240 a year are needed of a bracket that ties a gear motor and its crank to the barrel of a wafer polisher's arm post. Sizes in mm; x and y from the post's axis, heights from the barrel's lower end.
- Barrel: 46 across, four M4 holes on a 26 square. The bearing in its 28 bore lies flush with the end; its outer ring must be held. An 18.5 spacer turns on the post below it.
- Gear motor: stands at height 0, shaft down at x 55.94, y 51.09. From the shaft, its gearbox reaches from x -14.5 to +31.5, y ±16, and its M3 holes lie at x -8 and +25, y ±9. Boss 10 across, 0.8 high.
- Crank: 20 across, turning from -5 downward.
- Crank's bush plate: top at -14, hung on two M5 screws at y ±21.5 from the shaft; the crank centres it before tightening.
- Blocked arm: the link pulls 476 N along y, at x 60, height -26.
- Dry, inside the housing.

Post and crank must stand parallel at a fixed distance. A flat plate does that without machined faces, because barrel and gearbox both lie on its upper face. It is 4 mm S235, laser-cut and zinc plated.

The 24 mm hole under the barrel covers the outer 2 mm of the bearing's outer ring and clears the turning spacer by 2.75 mm. The gearbox screws are countersunk from below. Two of them lie only 12 mm from the shaft, and the crank, 10 mm in radius, turns 1 mm under the plate, so it would strike raised heads. The holes for the M5 screws are 5.5 mm, which lets the bush plate settle on the crank.

When the arm is blocked, the link's pull tries to turn the bracket about the post with 476 N × 0.060 m = 28.6 N m. Four M4 screws at 18.4 mm radius share it, 389 N each, with 119 N each of direct pull on top. The outline runs from the barrel's width out round the gearbox.

The part in FreeCAD (millimetres):

```python
"""Sweep bracket. x and y are from the post's axis; z = 0 is the plate's underside, 4 mm below the barrel's lower end."""

import math
import FreeCAD as App
import Part
from FreeCAD import Vector

DECK_SCREWS = (26, 26, 2, 2)
POST_BEARING = (15, 28, 7)
BARREL_D = 46
BRACKET_T = 4
CRANK_R, LINK_L, ROCKER_L = 4.2, 50, 60
CRANK_TURN = -15
CRANK_AT = (round(ROCKER_L - CRANK_R * math.cos(math.radians(CRANK_TURN)), 3), round(LINK_L - CRANK_R * math.sin(math.radians(CRANK_TURN)), 3))
CRANK_PLATE_SCREWS = (0, 43, 1, 2)
CLEAR = {3: 3.4, 4: 4.5, 5: 5.5, 6: 6.6, 8: 9}
SWEEP_BOX_L = 46  # gearbox length
SWEEP_BOX_W = 32  # gearbox width
SWEEP_END = 14.5  # from the shaft to the gearbox's nearer end
SWEEP_BOSS = 10  # diameter of the bush round the shaft
SWEEP_HX = 33  # fixing holes, along the gearbox
SWEEP_HY = 18  # fixing holes, across
FLIP = App.Rotation(Vector(1, 0, 0), 180)


def grid(dx, dy, nx, ny):
    return [Vector((i - (nx - 1) / 2) * dx, (j - (ny - 1) / 2) * dy, 0) for i in range(nx) for j in range(ny)]


GEARMOTOR_SCREWS = [Vector(SWEEP_BOX_L / 2 - SWEEP_END, 0, 0) + place for place in grid(SWEEP_HX, SWEEP_HY, 2, 2)]


def sunk(d, depth):
    """A clearance hole, down from z = 0, countersunk for ISO 10642."""
    head, r = 1.12 * d, CLEAR[d] / 2
    down = Vector(0, 0, -1)
    hole = Part.makeCylinder(r, depth, Vector(0, 0, 0), down)
    return hole.fuse(Part.makeCone(head, r, head - r, Vector(0, 0, 0), down)).removeSplitter()


edge, (x, y) = BARREL_D / 2, CRANK_AT
far, side, ear = x + SWEEP_BOX_L - SWEEP_END + 2, SWEEP_BOX_W / 2 + 1, CRANK_PLATE_SCREWS[1] / 2 + 7
crank = Vector(x, y, 0)

points = [(-edge, -edge), (edge, -edge), (far, y - side), (far, y + ear), (x - SWEEP_END - 2, y + ear), (-edge, edge)]
outline = Part.makePolygon([Vector(px, py, 0) for px, py in points + points[:1]])
bracket = Part.Face(outline).extrude(Vector(0, 0, BRACKET_T))
corners = [e for e in bracket.Edges if abs(e.CenterOfMass.z - BRACKET_T / 2) < 1e-6]
bracket = bracket.makeFillet(6, corners)

holes = [
    Part.makeCylinder(POST_BEARING[1] / 2 - 2, BRACKET_T),
    Part.makeCylinder(SWEEP_BOSS / 2 + 0.5, BRACKET_T, crank),
]
holes += [Part.makeCylinder(CLEAR[5] / 2, BRACKET_T, crank + place) for place in grid(*CRANK_PLATE_SCREWS)]
holes += [Part.makeCylinder(CLEAR[4] / 2, BRACKET_T, place) for place in grid(*DECK_SCREWS)]
for place in GEARMOTOR_SCREWS:
    hole = sunk(3, BRACKET_T)
    hole.Placement = App.Placement(crank + place, FLIP)
    holes.append(hole)

result = bracket.cut(holes)
Part.show(result)
```
